This pulley takes a toothed belt's drive into the reducer of a robot's shoulder.

Distances run outward from the reducer's flange face, on its axis:
- Input shaft: 32 mm outside, 21 bore, ending at 8. Six tapped M3 holes in its end on a 26.5 circle.
- A fixed boss, 58 mm across, surrounds the shaft up to 3.
- Belt: HTD 5M, 9 wide, its middle at 9.5. The pulley needs 30 teeth.
- A cover lies at 18.7.
- The belt must slide on from the outside once the pulley is fitted. The motor's pulley keeps it from running off outward.
- Up to 4,000 rpm. The worst torque is 1.9 N m, when the motor's brake bites.
- 300 a year, dry and enclosed.

The worst tooth load is small: 1.9 N m at a 23.9 mm pitch radius is 80 N. Aluminium 6061-T6 carries that and keeps the inertia low. The blank is turned from bar, the 30 grooves are milled and the surface is anodised.

The toothed face is 10 mm wide for the 9 mm belt. There is one flange, 1 mm thick, on the reducer's side, so the belt slides on from the free end. That flange ends 3.5 mm from the reducer's face and clears the fixed boss by 0.5.

A 32 mm socket, 4.5 deep, centres the pulley on the shaft. Behind it a 4 mm web takes six M3 screws. At their 13.25 mm radius the torque is 143 N, or 24 N a screw, which friction holds without a key. The screw heads sit in a 34 mm well and stay clear of the cover.

The part in FreeCAD (millimetres):

```python
"""J2 pulley. z = 0 is the middle of the belt, 9.5 out from the reducer's flange face, and +z points back toward the reducer."""

import math
import FreeCAD as App
import Part
from FreeCAD import Vector

Z = Vector(0, 0, 1)
LEAD_IN = 0.5
CLEARANCE = 3.4

# HTD 5M
pitch = 5
cord = 0.57  # pitch line above the pulley's rim
groove_r = 1.6
groove_depth = 2.15
width = 9
FLANK_ANGLE = 12
PULLEY_FLANGE, PULLEY_LIP, BELT_ROOM = 1, 2, 1

teeth = 30
BELT_FROM_REDUCER = 9.5  # middle of the belt, from the flange's input face
INPUT_SHAFT = (32, 21, 8)  # diameter, bore, length
PULLEY_PCD, PULLEY_SCREWS, PULLEY_WEB, PULLEY_SOCKET, PULLEY_WELL_D = 26.5, 6, 4, 4.5, 34


def polar(r, angle):
    return r * math.cos(math.radians(angle)), r * math.sin(math.radians(angle))


def groove_points(rim, level):
    """One groove on the +x axis: mouth, flank, bottom, flank, mouth."""
    centre = rim - groove_depth + groove_r
    du, dv = polar(groove_r, 90 + FLANK_ANGLE)
    su, sv = polar(1.2, FLANK_ANGLE)
    points = [(centre + du + su, dv + sv), (centre + du, dv), (centre - groove_r, 0), (centre + du, -dv), (centre + du + su, -dv - sv)]
    return [Vector(u, v, level) for u, v in points]


rim = round(pitch * teeth / math.tau - cord, 2)
half = (width + BELT_ROOM) / 2
top = half + PULLEY_FLANGE
socket = BELT_FROM_REDUCER - INPUT_SHAFT[2]  # height of the shaft's end, where the pulley is screwed to it
socket_r, bore, well = INPUT_SHAFT[0] / 2, INPUT_SHAFT[1] / 2, PULLEY_WELL_D / 2
web, end = socket - PULLEY_WEB, socket + PULLEY_SOCKET

# Turning profile from corners (radius, height)
profile = [
    (rim, -half), (rim, half), (rim + PULLEY_LIP, half), (rim + PULLEY_LIP, top),
    (socket_r + LEAD_IN, end), (socket_r, end - LEAD_IN), (socket_r, socket),
    (bore, socket), (bore, web), (well, web),
    (well, -half + LEAD_IN), (well + LEAD_IN, -half),
]
corners = [Vector(r, 0, z) for r, z in profile]
body = Part.Face(Part.makePolygon(corners + corners[:1])).revolve(Vector(), Z, 360)

a, b, c, d, e = groove_points(rim, -half)
outline = Part.Wire([
    Part.Arc(b, c, d).toShape(),
    Part.makeLine(d, e),
    Part.makeLine(e, a),
    Part.makeLine(a, b),
])
groove = Part.Face(outline).extrude(Z * (2 * half))
grooves = [groove.rotated(Vector(), Z, k * 360 / teeth) for k in range(teeth)]
part = body.cut(grooves).removeSplitter()

# face screws
holes = [
    Part.makeCylinder(CLEARANCE / 2, PULLEY_WEB + 0.5, Vector(*polar(PULLEY_PCD / 2, k * 360 / PULLEY_SCREWS), web))
    for k in range(PULLEY_SCREWS)
]
result = part.cut(holes).removeSplitter()
Part.show(result)
```
